Inside an exoskeleton's knee, a flat steel coupler swings on an 8 mm hardened pin (7.98 mm ground). The coupler must not wander along the pin toward the side plate.

From the joint's middle plane, the coupler's outer face lies at 11.2 mm, the pin's end at 14.8 mm and the anodised aluminium side plate at 15 mm. The coupler's eye is 15 mm across. As the knee bends, the pin travels through 120° on a 36 mm radius, so whatever fills the gap slides along the plate. From about 40° of bend the pin is past the plate's edge, and a 13 mm ring on it is wholly past from about 75°. There it slides on the cheek of the knee guard, of PA12, whose inner face also lies at 15 mm. A 0.3 mm seam parts plate and cheek, and the guard's M3 screws in 3.4 mm holes let the cheek sit 0.2 mm out of line. The side force is small. The joint is closed and isn't regreased. There is one gap on each side of each knee: 100 pieces a year.

The gap from coupler to plate is 3.8 mm. A ring 3.4 mm long fills it with 0.4 mm of play, so closing the side plates can't pinch the joint.

When the ring lies against the plate, it stands 0.2 mm beyond the pin's end. The plate is then rubbed by the ring and not by the hard pin. That is why it is phosphor bronze: it slides on steel, on anodised aluminium and on the guard's PA12 without seizing, even when dry.

The bore is 8.1 mm, loose on the 7.98 mm pin. The outside is 13 mm, inside the coupler's 15 mm eye, so the ring never reaches past what it guides. It is turned from bar.

Both outer rims have a 0.5 mm chamfer. Square rims could catch on a 0.2 mm step at the seam between plate and guard; the chamfer reaches 0.3 mm higher than that step, and the 0.4 mm of play lets the ring ride over it.

CAD program (FreeCAD, mm):

```python
"""Link spacer. z runs along the pin from the ring's end at the coupler, not from the joint's middle plane."""

import FreeCAD as App
import Part
from FreeCAD import Vector


def ring(inside, outside, length, edge=0):
    body = Part.makeCylinder(outside / 2, length)
    if edge:
        rims = [e for e in body.Edges if isinstance(e.Curve, Part.Circle)]
        body = body.makeChamfer(edge, rims)
    bore = Part.makeCylinder(inside / 2, length + 2, Vector(0, 0, -1))
    return body.cut(bore)


result = ring(8.1, 13, 3.4, 0.5)  # the chamfered rims ride over the seam between plate and guard
Part.show(result)
```
